A ball nut sits in a bore in the lift carriage's aluminium nut block, against a shoulder above it. This part keeps the nut from leaving the bore downward.

Requirements, measured from the screw's axis:
- Nut: 36 mm across, its lower face 0.1 mm proud of the block. The turning screw, 20 mm across, passes through.
- Block: four M4 threads at ±15.5 mm front to back and ±16.5 mm sideways.
- Load: when the drive pushes the carriage down onto its stops, the nut bears on this part with up to 2700 N.
- Room: 22 mm to each side, 21 mm to the back, 23 mm to the front.
- Grease and dust; no access without dismantling the lift.
- 300 a year.

A flat plate under the nut is enough, 40 x 42 mm and 6 mm thick. It is cut by laser from 304 stainless, which needs no coating in a place nobody can reach.

The 26 mm hole clears the screw by 3 mm all round and leaves a ring 5 mm wide under the nut. Since the nut stands 0.1 mm proud, the plate clamps it before touching the block.

At 2700 N each M4 takes 675 N. The plate is weakest beside the hole, where a strip of 7 mm is left on either side, 14 mm in all. On each half of the plate two screws hold 16.5 mm from the middle and the nut presses about 10 mm from it, so the strips bend with 1350 N x 6.5 mm = 8.8 N m. In a plate of 4 mm that would be 235 MPa, over the steel's yield of about 210 MPa.

So the plate is 6 mm thick, for which there is room below, and the stress is 105 MPa, half of the yield. Its screws are M4 x 14, which reach 7.9 mm into the block.

The 4.5 mm screw holes leave 2.25 mm to the edges. They are drilled after cutting, to keep heat out of those thin bridges.

The model, in CadQuery:

```python
"""Nut retainer."""

import cadquery as cq

NUT_L = 50
NUT_BLOCK_L = 56
NUT_HOLE = 26
RETAINER_T = 6  # at 4 the strips beside the hole would yield
NUT_BLOCK_X = 20
NUT_BLOCK_Y = 21
NIP = 0.1
CLEAR = {3: 3.4, 4: 4.5, 5: 5.5, 6: 6.6, 8: 9, 10: 11}

NUT_Z = NUT_L - NUT_BLOCK_L / 2 - NIP  # the nut's upper face, from the middle of the carriage

retainer = (
    cq.Workplane("XY", origin=(0, 0, NUT_Z - NUT_L))
    .rect(2 * NUT_BLOCK_X, 2 * NUT_BLOCK_Y)
    .extrude(-RETAINER_T)
    .edges("|Z")
    .fillet(2)
    .faces(">Z")
    .workplane()
    .hole(NUT_HOLE)
    .faces(">Z")
    .workplane(origin=(0, 0, NUT_Z - NUT_L))
    .rarray(2 * 15.5, 2 * 16.5, 2, 2)
    .hole(CLEAR[4])
)

result = retainer
```
